Two parallel shafts in a robot wrist each need a spur wheel, 800 wheels a year, and one piece should serve both. They run in oil, reverse constantly and carry up to 21 Nm.

Measure along each shaft from its bearing's inner ring. The shaft is 15 mm thick, ends at 31 mm, and has a seat for a 4 × 4 × 20 key centred at 15.5 mm. A retaining plate with a 28 mm hole lies from 0 to 2 mm.

Two pinions share one axis, 36 mm from either shaft. Both have 22 teeth of module 1.5 and are 36 mm across. The first shaft's pinion runs from 16 to 29 mm, the second's from 3 to 15 mm. Each wheel must pass the other's pinion without touching. The ratio is about 1.2. There is room for a 24 mm radius round each shaft, and a wall at 32 mm.

One wheel can serve both levels if it is turned end for end. The hub is 31 mm long, as long as the shaft's free end, and the 11 mm toothed rim sits 3 mm from one end. One way round the teeth lie at 3 to 14 mm, the other way at 17 to 28 mm, each within its own pinion. The key sits at mid-length, so it fits both ways.

A 36 mm centre distance and module 1.5 give 26 teeth. At 21 Nm they carry 21 / 0.0195 = 1.1 kN. Small and often reversed, the wheel is 16MnCr5: hobbed, case-hardened, then ground in the bore.

The hub is 24 mm across. That passes the plate's hole with 2 mm to spare and the other pinion with 36 − 18 − 12 = 6 mm. It also leaves about 2.5 mm over the keyway's corners, enough for a tough core under the hard skin.

CAD program (CadQuery, mm):

```python
"""Wrist wheel."""

from math import acos, cos, degrees, pi, radians, sin, tan
import cadquery as cq


class Gear:
    def __init__(self, module, teeth, thinned=0.002):
        self.module = module
        self.teeth = teeth
        self.thinned = thinned  # off a tooth's thickness: half the play of a mesh that has been set

    @property
    def radius(self):
        return self.module * self.teeth / 2

    @property
    def tip(self):
        return self.module * (self.teeth + 2)

    @property
    def root(self):
        return self.tip - 4.5 * self.module


class Key:
    def __init__(self, width, height, depth):
        self.width = width
        self.height = height
        self.depth = depth  # in the shaft


def polar(radius, angle):
    return radius * cos(radians(angle)), radius * sin(radians(angle))


WRIST_GEAR = Gear(1.5, 26, thinned=0.01)
LONG_KEY = Key(4, 4, 2.5)
WRIST_HUB = 24
BORE = 15
LENGTH = 31
TEETH_START, TEETH_END = 3, 14
EDGE = 0.5


def half_tooth(gear, r):
    """Half the angle that a 20 degree involute tooth takes at radius r, in degrees."""
    involute = lambda a: tan(a) - a
    pressure = radians(20)
    thickness = gear.module * pi / 2 - gear.thinned
    return degrees(thickness / 2 / gear.radius + involute(pressure) - involute(acos(min(1, gear.radius * cos(pressure) / r))))


def tooth_outline(workplane, gear):
    """All the teeth in one plane, each flank as arcs; one tooth points along x."""
    root, tip = gear.root / 2, gear.tip / 2
    start = gear.radius * cos(radians(20))
    radii = [start + (tip - start) * share for share in (0, 0.09, 0.33, 0.65, 1)]
    pitch = 360 / gear.teeth
    foot = half_tooth(gear, root)
    outline = workplane.moveTo(*polar(root, -foot))
    for k in range(gear.teeth):
        up = [polar(r, k * pitch - half_tooth(gear, r)) for r in radii]
        down = [polar(r, k * pitch + half_tooth(gear, r)) for r in reversed(radii)]
        for flank in (up, down):
            outline = (
                outline.lineTo(*flank[0])
                .threePointArc(flank[1], flank[2])
                .threePointArc(flank[3], flank[4])
            )
        outline = outline.lineTo(*polar(root, k * pitch + foot)).lineTo(*polar(root, (k + 1) * pitch - foot))
    return outline.close()


def keyway_reach(key, bore_d):
    return bore_d / 2 - key.depth + key.height + 0.3


teeth = tooth_outline(cq.Workplane("XY", origin=(0, 0, TEETH_START)), WRIST_GEAR).extrude(TEETH_END - TEETH_START)
bore = cq.Workplane("XY").circle(BORE / 2).extrude(LENGTH)
keyway = cq.Workplane("XY").box(keyway_reach(LONG_KEY, BORE), LONG_KEY.width, LENGTH, centered=(False, True, False))

result = (
    cq.Workplane("XY")
    .circle(WRIST_HUB / 2)
    .extrude(LENGTH)
    .union(teeth)
    .cut(bore)
    .faces("<Z or >Z")
    .edges()
    .chamfer(EDGE)
    .cut(keyway)
)
```
